- Job: covers an electronics board on the upright rear wall of a robot's turning column, against clay dust and splashes.
- Datum: the middle of four M6 threads in the wall, 12 mm deep, at ±122 mm across and ±150 mm up and down.
- A foam gasket 5 mm thick lies on the wall and should be squeezed to 3.5 mm.
- The board is 200 mm wide and 130 mm high, its centre 2 mm aside of the datum and 12 mm below it.
- Its cables bow out to 49 mm from the wall, between 20 mm above and 90 mm below the datum.
- They leave through a wall window 150 mm wide and 50 mm high, centred 112 mm below the datum, which must lie under the cover.
- The flat wall ends 137 mm to each side, 165 mm below and 200 mm above.
- 400 a year.

Board, bowed cables and window all have to fit under one cover that seals on soft foam. Foam forgives a rough face, so an A356 sand casting can seal on its rim as cast.

The rim measures 266 × 322 mm, inside the flat wall. Its 250 × 306 mm mouth takes in the window's lower edge.

The back is creased. It is 24 mm deep at the top edge, 72 mm just below the middle where the cables bow, and 46 mm at the bottom. The sloping upper part sheds water.

Side walls are 8 mm and the back 5 mm, with 1.5° of draft. The hollow's corners have a 35 mm radius, which leaves metal round the four screws. Their heads sink to 16 mm above the rim, so a 30 mm screw reaches 10.5 mm into the wall when the foam is squeezed to 3.5 mm. Foam alone wouldn't stop the rim there: the screws could draw it on until they run out of thread, 2 mm from the wall, which would crush the foam 1.5 mm too far. So each screw passes through a steel sleeve, 10 mm across, 3.5 mm long and bored 6.6 mm, on which the rim comes to rest. The gasket's designer is asked for 10 mm screw holes instead of 6.6 mm, so that the sleeves can stand in them. Powder coating finishes the hood.

The model, in CadQuery:

```python
"""Resolver hood."""

import cadquery as cq

CLEAR = {3: 3.4, 4: 4.5, 5: 5.5, 6: 6.6, 8: 9, 10: 11, 12: 13.5, 16: 17.5, 24: 26}

HOOD_SIZE = (266, 322)
HOOD_WALL = 5
HOOD_RIM = 8
HOOD_SEAT = 16  # under the screw heads; a sleeve 3.5 long round each screw holds the rim off the wall
HOOD_BACK = [(-170, 22), (20, 72), (105, 70), (170, 42)]  # place down the hood, depth
HOOD_HOLES = (HOOD_SIZE[0] - 22, HOOD_SIZE[1] - 22)


def creased(width, height, radius, wall=0):
    """An outline drawn up from the hood's rim to its creased back."""
    outline = cq.Sketch().rect(width, height).vertices().fillet(radius)
    back = (
        cq.Workplane("YZ")
        .polyline([(170, 0), (-170, 0), *[(y, z - wall) for y, z in HOOD_BACK]])
        .close()
        .extrude(150, both=True)
    )
    return cq.Workplane("XY").placeSketch(outline).extrude(80, taper=1.5).intersect(back)


hood_outside = creased(*HOOD_SIZE, 8)
hood_core = creased(HOOD_SIZE[0] - 2 * HOOD_RIM, HOOD_SIZE[1] - 2 * HOOD_RIM, 35, HOOD_WALL)
blank = hood_outside.cut(hood_core)

screws = cq.Workplane("XY").rarray(*HOOD_HOLES, 2, 2).circle(CLEAR[6] / 2).extrude(54)
heads = (
    cq.Workplane("XY")
    .workplane(offset=HOOD_SEAT)
    .rarray(*HOOD_HOLES, 2, 2)
    .circle(12 / 2)
    .extrude(54 - HOOD_SEAT)
)

result = blank.cut(screws).cut(heads)
```
